Inside a toy robot's flank sit a loudspeaker and, above and behind it, the slide switch for the power. One part has to keep both in their seats.

Positions are aft and up from the speaker's middle, in mm:
- The speaker's magnet is 14 across.
- The switch is 5.8 wide and 11.6 high, with its middle at (13, 23.5). Three solder tags, 1 wide, stand out of its back at its middle and 3 above and below.
- Two posts, 4.8 across, stand at (0, -18.5) and (0, 18.5), with pilots for 2.3 mm tapping screws.
- Magnet, switch and posts all end in one plane. A circuit board lies 8.5 behind that plane, on posts 5 across at (-6, 27) and (13, -14).
- A thumb may push the switch inward with 20 N.

100,000 a year, dry indoor use.

Everything to be held ends in one plane, so a flat plate does both jobs. It is moulded in ABS, 2.4 mm thick, with no slides.

A strap 7 mm wide runs from post to post and widens to a 12 mm disc over the magnet. From its upper end an arm, 20 mm high, reaches aft over the switch. It goes aft only, so it stays clear of the board's post at (-6, 27). A slot of 2.4 x 9.6 mm lets the three tags and their wires through.

The thumb settles the thickness. The arm starts on the upper screw's own line, so its full height never carries the bend. It joins the strap between two inner corners, at (3.5, 11) and (0, 22). The line between them has 10 mm left beside the screw hole. The thumb pushes 12.85 mm from that line, which makes 257 N mm. 10 x 2.4 mm has a section modulus of 9.6 mm³, so it sees 27 MPa, and ABS takes about 40. An arm only 15 mm high, its lower edge 5 mm further up, would have just 6.95 mm between its corners. There 240 N mm would make 36 MPa, which leaves no real margin, least of all at sharp corners. So the arm reaches down to 7.5 mm below the upper screw's middle, and both corners have a radius of 1 mm. Plate and screw heads together stand about 4.3 mm high, half the room in front of the board.

The model is in CadQuery.

```python
"""Speaker clamp. A strap over the speaker's magnet, with an arm that holds the switch in.

X runs aft and Y up, with the speaker's middle at (31, 112.5). Magnet, switch and posts end at Z = 0, and the plate lies below it, toward the board.
"""

import cadquery as cq

SMALL_SCREW = (2.3, 7, 4.4, 1.91)
SPEAKER = (31, 112.5)
CLAMP_THICK = 2.4
CLAMP_SCREWS = [(31, 94), (31, 131)]
CLAMP_OVERHANG = 4.5
SWITCH = (44, 136)


def oblong(x0, x1, y0, y1, radius):
    return (
        cq.Workplane("XY")
        .center((x0 + x1) / 2, (y0 + y1) / 2)
        .rect(x1 - x0, y1 - y0)
        .extrude(-CLAMP_THICK)
        .edges("|Z")
        .fillet(radius)
    )


def corner(x, y):
    return cq.selectors.NearestToPointSelector((x, y, -CLAMP_THICK / 2))


(y, low), (_, high) = CLAMP_SCREWS
strap = (
    cq.Workplane("XY")
    .center(y, (low + high) / 2)
    .slot2D(high - low + 7, 7, 90)
    .extrude(-CLAMP_THICK)
)
arm = oblong(y, SWITCH[0] + CLAMP_OVERHANG, high - 7.5, SWITCH[1] + 7.5, 1.5)
switch = oblong(SWITCH[0] - 1.2, SWITCH[0] + 1.2, SWITCH[1] - 4.8, SWITCH[1] + 4.8, 0.5)
screws = (
    cq.Workplane("XY")
    .pushPoints(CLAMP_SCREWS)
    .circle(SMALL_SCREW[0] / 2 + 0.15)
    .extrude(-CLAMP_THICK)
)
magnet = cq.Workplane("XY").center(*SPEAKER).circle(6).extrude(-CLAMP_THICK)

clamp = (
    strap.union(arm)
    # A thumb on the switch bends the plate between these two inner corners
    .edges(corner(y + 3.5, high - 7.5) + corner(y, high + 3.5))
    .fillet(1)
    .cut(switch)
    .cut(screws)
    .union(magnet)
)

result = clamp
```
